Design the support on which one gripper finger swings. Its datum is the pivot, a 3 mm dowel pin fixed in the finger's side plates, with 14 mm free between the spacers on it. The base plate's top face lies 23.5 mm below. It has a pocket of 5 x 12 mm, 1.4 mm deep, longer along the pivot, and two M3 screws 7.2 mm apart along the pivot reach 7.4 mm above the pocket's floor.

A 5 mm sleeve swings with the finger at 6.5 mm from the pivot, on the outer side, from 12° above level to 28° below. A knock of 100 N along the pivot can act 23 mm above it. The support must be able to turn slightly in its pocket until it is tightened. The joint is greased, gets juice on it, and is needed 2,000 times a year.

I mill this from 6061-T6 as a block 8 mm thick and 13.6 mm wide, which leaves 0.4 mm of side play between the spacers. The outline and the 3.03 mm reamed pivot bore come from one set-up. The key, the foot's face round it and the screw holes are cut from below in a second, which takes its height from the bore, so that the pivot's height is true to the foot.

The swinging sleeve shapes the top. The head is rounded to a 3.75 mm radius, and a cove below it keeps about 0.5 mm from the sleeve, even 5° beyond the end of its swing.

Under the foot a key of 4.85 x 11.85 mm enters the pocket with 0.15 mm of play. It is 1.2 mm deep, so the foot bears on the plate. The screws get 7.2 mm of thread. The knock has a 46.5 mm lever and tips the foot about its edge, so the farther screw takes 4650 × 10.4 / (3.2² + 10.4²) = 408 N, or 81 MPa in an M3.

CAD program (CadQuery, mm):

```python
"""Post."""

from math import acos, atan2, cos, degrees, hypot, radians, sin, sqrt
import cadquery as cq

RUN_D = 3.03  # reamed bore that slips or turns on a pin
SIDE_PLAY = 0.4  # of post and link between their spacers: two moulded spacers, the sleeve and the block stray 0.3 together
LEAD_IN = 0.3
PITCH = {3: 0.5, 4: 0.7, 5: 0.8}
STROKE = 15  # its outer end is wide open; the stop screws end the closing with stroke to spare
BODY_L = 19.5 + STROKE
ROD_OUT = 5.5  # rod's end before the body, retracted
FLANGE_T = 3
PIVOT_X, PIVOT_Z = 37, 65
LEAN = 14  # the fingers stand open by this angle
PLATE_GAP = 17
LEVER = (-14.9, 1.5)  # upper link pin
TIE_R, TIE_ANGLE = 6.5, -9  # the screw that ties the plates beside the pivot
SLEEVE_D = 5
SPACER_T = 1.5
BLOCK_T = 8
BLOCK_W = PLATE_GAP - 2 * SPACER_T - SIDE_PLAY
POST_SCREW_PITCH = 7.2  # two M3 screws, whose flanged heads bridge the seat
POST_THREAD = 9
POST_DRILL = 11
KEY_W, KEY_L, KEY_H, KEY_R = 5, 12, 1.2, 1.5  # seat in the base plate, and the key under each post that it places
KEY_PLAY = 0.15
TIE_ROOM, OVERRUN = 0.5, 5  # the tie sleeve clears the post by this much, to so many degrees past wide open
LINK_L = 14.2
BAR_PIN_X, BAR_PIN_Z = 18.5, 3
WEB_T = 4.5
PILOT_H = 1.5  # the rod's end bears on the pilot, which so sets how wide the fingers open
BASE_T = 4
BASE_Z = FLANGE_T + BODY_L
DECK_Z = BASE_Z + BASE_T
POST_H = PIVOT_Z - DECK_Z


def polar(radius, angle):
    return radius * cos(radians(angle)), radius * sin(radians(angle))


LEVER_R, LEVER_ANGLE = hypot(*LEVER), degrees(atan2(LEVER[1], LEVER[0]))


def upper_pin(lean):
    """x and z of the upper link pin when the finger leans outward by this angle."""
    x, z = polar(LEVER_R, LEVER_ANGLE - lean)
    return PIVOT_X + x, PIVOT_Z + z


def link_lean(lean):
    return 90 - degrees(acos((upper_pin(lean)[0] - BAR_PIN_X) / LINK_L))


def finger_lean(pin_z):
    """The finger's lean when the lower link pin stands at this height."""
    dx, dz = PIVOT_X - BAR_PIN_X, PIVOT_Z - pin_z
    reach = hypot(dx, dz)
    spread = degrees(acos((LEVER_R**2 + reach**2 - LINK_L**2) / (2 * LEVER_R * reach)))
    return LEVER_ANGLE - 180 - degrees(atan2(dz, dx)) + spread


LOWER_PIN_Z = upper_pin(LEAN)[1] - LINK_L * cos(radians(link_lean(LEAN)))
BAR_Z = LOWER_PIN_Z - BAR_PIN_Z
EXTENSION = BAR_Z + WEB_T - PILOT_H - BASE_Z - ROD_OUT  # the rod stands out by this much more than when retracted
OPENING = STROKE - EXTENSION
LEAN_OPEN = finger_lean(LOWER_PIN_Z + OPENING)


def post_outline(height=POST_H):
    """Seen along the pivot, which is the origin; the cove clears the tie sleeve with the finger wide open."""
    side = BLOCK_T / 2
    head_r = (side + TIE_R - SLEEVE_D / 2 - TIE_ROOM) / 2
    head = cq.Vector(head_r - side, 0)
    cove = cq.Vector(*polar(TIE_R, TIE_ANGLE - LEAN_OPEN - OVERRUN))
    cove_r = (cove - head).Length - head_r
    neck = head + (cove - head).normalized() * head_r
    cove_foot = cq.Vector(side, cove.y - sqrt(cove_r**2 - (cove.x - side) ** 2))
    cove_mid = cove + ((cove_foot + neck) * 0.5 - cove).normalized() * cove_r
    return (
        cq.Workplane("XY")
        .moveTo(-side, 0)
        .lineTo(-side, -height)
        .lineTo(side, -height)
        .lineTo(cove_foot.x, cove_foot.y)
        .threePointArc((cove_mid.x, cove_mid.y), (neck.x, neck.y))
        .threePointArc((head.x, head_r), (-side, 0))
        .close()
    )


key = (
    cq.Workplane("XZ", origin=(0, -POST_H, 0))
    .rect(KEY_W - KEY_PLAY, KEY_L - KEY_PLAY)
    .extrude(KEY_H)
    .edges("|Y")
    .fillet(KEY_R)
    .faces("<Y")
    .edges()
    .chamfer(LEAD_IN)
)

screws = [(0, POST_SCREW_PITCH / 2), (0, -POST_SCREW_PITCH / 2)]
result = (
    post_outline()
    .moveTo(0, 0)
    .circle(RUN_D / 2)
    .extrude(BLOCK_W / 2, both=True)
    .edges("%CIRCLE")
    .filter(lambda e: abs(2 * e.radius() - RUN_D) < 1e-3)
    .chamfer(LEAD_IN)
    .union(key)
    .copyWorkplane(cq.Workplane("XZ", origin=(0, -POST_H - KEY_H, 0)))
    .pushPoints(screws)
    .hole(3, POST_THREAD)  # M3
    .pushPoints(screws)
    .hole(3 - PITCH[3], POST_DRILL)
)
```
